One phase conductor between a transformer's flexible connector and an overhead busbar. Datum: the lower screw hole of the connector's top pad, on the pad's front face; y runs back, z up.

- The pad is 60 wide and faces forward, with holes for M12 at z = 0 and 40. Bar end to DIN 43673: first hole 20 from the end.
- The busbar, 60 wide, lies with its underside at z = 174. Its M16 bolt is at y = 504.
- 909 A without a break, in air up to about 55 C; at most 2.5 A/mm2, also beside the holes.
- Short circuit: 46 kA peak, with the next phases 150 to each side.
- The flexible connector takes up heat growth and misfit.
- 300 a year.

The two joints face different ways, one forward and one up, so the simplest conductor is a flat bar with a single bend. I cut it from 10 mm copper plate, 60 wide to match both neighbours, and bend it on the flat with an inside radius of 12.

909 A over 600 mm2 is 1.5 A/mm2. Beside the 17.5 hole 425 mm2 is left, which makes 2.1; beside the 13.5 holes it is 2.0. All are under the limit. A 40 mm bar would reach 4 beside the M16 bolt.

The upright leg lies in front of the pad and ends 20 below its lower hole. The level leg runs back under the busbar and 30 past the bolt, so the lap is a full 60 x 60.

In a short circuit the phases push sideways with about 2.4 kN/m. That bends the bar across its 60 mm width, its stiff way. The flexible connector can't be counted on to hold the foot sideways, so a bar hung from the busbar alone would see about 0.5 kN m and 80 MPa at the busbar's edge. Half-hard copper bears that, but the single M16 bolt grips only some 0.2 kN m, and the bar would swing toward the next phase. So I ask the busbars' designer for a comb across all four upright legs, the neutral's too, as a fault can also run through that one. It is a glass-polyester plate 550 x 60 x 20, with a groove 61 wide and 10 deep for each bar, bonded with epoxy to the legs' front faces from z = 80 to 140. The leg is straight and free there, between the pad's top at 60 and the bend at 152, and the comb's height keeps it from twisting. The forces then cancel in the comb. Over the 509 from leg to bolt the bar bends with only some 0.08 kN m, or 13 MPa, which the bolt can grip. Without the comb the bar mustn't go live. Tin keeps the joints from oxidising.

The model, in FreeCAD, of the bar alone:

```python
"""Riser b, the phase conductor.

y runs back from the transformer's middle and z up from the top of its lid:
the brief's datum, the pad's lower hole, is at y = 126, z = 380.
"""

import math

import FreeCAD as App
import Part
from FreeCAD import Vector


def row(count, pitch, middle=0):
    return [middle + (k - (count - 1) / 2) * pitch for k in range(count)]


CLEAR = {4: 4.5, 5: 5.5, 6: 6.6, 8: 9, 10: 11, 12: 13.5, 16: 17.5}
BASE_H = 160
FLOOR_T = 3
BEAM_T = 8
JOIST_TOP = BASE_H - BEAM_T
FLOOR_Z = JOIST_TOP + FLOOR_T
LINK_Z, LINK_YS = 2130, row(4, 100, 580)  # underside of the LV link bars: N, a, b, c
BEARER_H = 200
TRANSFORMER_Z = FLOOR_Z + FLOOR_T + BEARER_H
SKID_H = 50
TANK_H = 1090
TANK_T = 6
RIM = 60
LID_GASKET = 4
LID_T = 8
TANK_Z = SKID_H + TANK_T
RIM_Z = TANK_Z + TANK_H + RIM
LID_Z = RIM_Z + LID_GASKET + LID_T  # its top
BUSHING_Y = 120
FLAG_T = 12
BAR_W, BAR_T = 60, 10  # LV copper
FLEX_HOLE_ZS = (380, 420)

k = 2

face, top = BUSHING_Y + FLAG_T / 2 - BAR_T, LINK_Z - TRANSFORMER_Z - LID_Z
end, bottom = LINK_YS[k] + BAR_W / 2, FLEX_HOLE_ZS[0] - 20
radius = 12  # inside the bend
outer = radius + BAR_T
bend_y, bend_z = face + outer, top - outer  # the leg stays plain from the pad up to here, for the comb


def point(y, z):
    return Vector(-BAR_W / 2, y, z)


def bend(r):
    """Quarter circle from the upright leg to the level one."""
    d = r * math.sqrt(0.5)
    return Part.Arc(
        point(bend_y - r, bend_z),
        point(bend_y - d, bend_z + d),
        point(bend_y, bend_z + r),
    ).toShape()


profile = Part.Wire([
    Part.makeLine(point(face, bottom), point(face, bend_z)),
    bend(outer),
    Part.makeLine(point(bend_y, top), point(end, top)),
    Part.makeLine(point(end, top), point(end, top - BAR_T)),
    Part.makeLine(point(end, top - BAR_T), point(bend_y, top - BAR_T)),
    bend(radius),
    Part.makeLine(point(face + BAR_T, bend_z), point(face + BAR_T, bottom)),
    Part.makeLine(point(face + BAR_T, bottom), point(face, bottom)),
])
part = Part.Face(profile).extrude(Vector(BAR_W, 0, 0))

holes = [Part.makeCylinder(CLEAR[16] / 2, BAR_T + 2, Vector(0, LINK_YS[k], top - BAR_T - 1))]
for z in FLEX_HOLE_ZS:
    holes.append(Part.makeCylinder(CLEAR[12] / 2, BAR_T + 2, Vector(0, face - 1, z), Vector(0, 1, 0)))

result = part.cut(holes)
Part.show(result)
```
